The battery of a delivery robot stands upright on the flat aluminium floor of a closed box, and something must keep its foot from shifting. The battery is 85 mm long (x), 210 mm wide (y) and weighs 3.5 kg; an aluminium strap already holds it down, and its lips reach 14 mm down the battery's long sides, 3 mm off them. Take the battery's middle on the floor as datum. Two 8 mm hexagon pillars for the strap stand at y ±116; they are fitted after your part. The box's floor is flat out to y ±133. Tubes of 45 mm diameter cross over the floor at x ±72, with their undersides 13.8 mm up; they are in place before your part goes in. The battery must stay at least 3 mm from any metal at its sides, on rough paths and over kerbs, and lift straight out. The box is dry inside. We build 300 robots a year, one cradle each.

The foot needs a soft, insulating frame that a die can cut in one stroke, so I use 12 mm sheet of stiff expanded polypropylene foam. At 12 mm it slides under the cross tubes with 1.8 mm to spare.

The opening is 85 × 210 mm, the battery's own size, so the foam grips without play and still lets it lift out. The frame is 129 mm long, which leaves 22 mm of foam on each long side. It is 264 mm wide, 1 mm short of the floor's bends at each end, so the box itself locates it crosswise.

A slot, 14 mm wide and reaching to y ±122, runs out of the opening at both ends and clears the pillars. The battery's ends bear on the foam on both sides of the slot and stay 7 mm from the pillars. The flat underside gives a wide area for adhesive.

Lengthwise only the slot limits where the frame is glued: it can sit 3 mm off the middle (7 − 4) and still let the pillars in. That leaves 4 mm to the tubes (72 − 22.5 − 42.5 − 3), but nothing to the strap's lips, so the 3 mm is missed there. The strap must become 8 mm wider, with its lips 7 mm off the battery: 4 mm then remain, of which the foam may give 1 mm over a kerb. At 103 mm outside, the strap still passes the 110 mm window in the plate above.

The part in CadQuery (millimetres):

```python
"""Battery cradle. A frame of stiff foam that grips the battery's foot, and keeps it off tubes and pillars.

x and y start at the battery's middle; z = 0 lies 115 mm below the box's floor, so the cradle's underside is at z = 115.
"""

import cadquery as cq

SHEET, BEND_R = 3, 4  # bent aluminium and steel
BOX_HALF = 140
BOX_Z = 112
FLOOR_Z = BOX_Z + SHEET
BATTERY = (85, 210, 120)
CRADLE_T = 12
CRADLE_W = 22
STRAP_BOLT_Y = 116


def panel(width, height, radius):
    return (
        cq.Workplane("XY", origin=(0, 0, FLOOR_Z))
        .rect(width, height)
        .extrude(CRADLE_T)
        .edges("|Z")
        .fillet(radius)
    )


length, width = BATTERY[:2]
result = (
    panel(length + 2 * CRADLE_W, 2 * (BOX_HALF - SHEET - BEND_R - 1), 8)
    .cut(panel(length, width, 5))
    .cut(panel(14, 2 * STRAP_BOLT_Y + 12, 5))
)
```
